- Transmits a thumb's push down a robot's hollow mast to the bar that latches the mast's foot.
- Datum: the foot's pivot axis; z runs up the mast, mm.
- Latch bar: 6 thick, from z 23 to 29 when locked, with an M3 thread through it. It moves down by 4.5.
- Push button: a blind hole 4.3 across, from z 391.6 up to 403.1. The button slides in a window at the top of the mast, which keeps it from moving sideways.
- Below the bar stands a plastic peg with a guide bore, 2.8 across, from z 17.5 down to z 8. A coil spring surrounds the peg and pushes the bar up. The bar must stay centred over it.
- Push: up to 50 N, along the axis.
- Dry. One for each of 2,000 robots a year.

A long thin rod under a push fails by buckling. At 4 mm diameter and 374 mm length it buckles at π² × 210,000 × 12.6 / 374² = 186 N, against a thumb's 50 N. A 3 mm rod would reach only 59 N.

So it is 4 mm bright bar in free-cutting steel, sawn to length, with one end turned. The plain end runs to the bottom of the button's hole, where epoxy holds it.

The other end steps down to an M3 stud, as long as the bar is thick. The rod's shoulder seats on the bar, and a 2.2 mm relief lets it seat fully. Beyond the thread a 2.3 mm pilot goes on for 8 mm. It is 2.5 mm deep in the peg's bore when locked and 7 mm when pressed, so it always centres the bar, and it stops 2.5 mm short of the bore's end.

The model, in FreeCAD:

```python
"""Pawl rod. z = 0 is its shoulder, at z 29 from the foot's pivot axis; z runs up the mast."""

import FreeCAD as App
import Part
from FreeCAD import Vector

LOWER_L = 397
PAWL_BAR = 6
PAWL_R = 26
ROD_D = 4
ROD_RELIEF = (2.2, 1.2)
ROD_PILOT = (2.3, 14)
BUTTON, BUTTON_TOP, BUTTON_SEAT = (11, 7, 14), 8.6, 11.5  # the button's top lies so far above LOWER_L, which counts from the foot's pivot axis, and the rod goes so far in


def turned(profile):
    """Revolves corners (radius, height) about the z axis."""
    points = [Vector(r, 0, z) for r, z in profile]
    face = Part.Face(Part.makePolygon(points + points[:1]))
    return face.revolve(Vector(0, 0, 0), Vector(0, 0, 1), 360)


ROD_STUD = [
    (ROD_PILOT[0] / 2 - 0.3, -ROD_PILOT[1]),
    (ROD_PILOT[0] / 2, 0.3 - ROD_PILOT[1]),
    (ROD_PILOT[0] / 2, -PAWL_BAR),
    (1.5, 0.4 - PAWL_BAR),
    (1.5, -ROD_RELIEF[1]),
    (ROD_RELIEF[0] / 2, -ROD_RELIEF[1]),
    (ROD_RELIEF[0] / 2, 0),
]  # M3
ROD_L = LOWER_L + BUTTON_TOP - BUTTON[2] + BUTTON_SEAT - PAWL_R - PAWL_BAR / 2

rod = turned([(0, -ROD_PILOT[1]), *ROD_STUD, (ROD_D / 2, 0), (ROD_D / 2, ROD_L), (0, ROD_L)])

result = rod
Part.show(result)
```
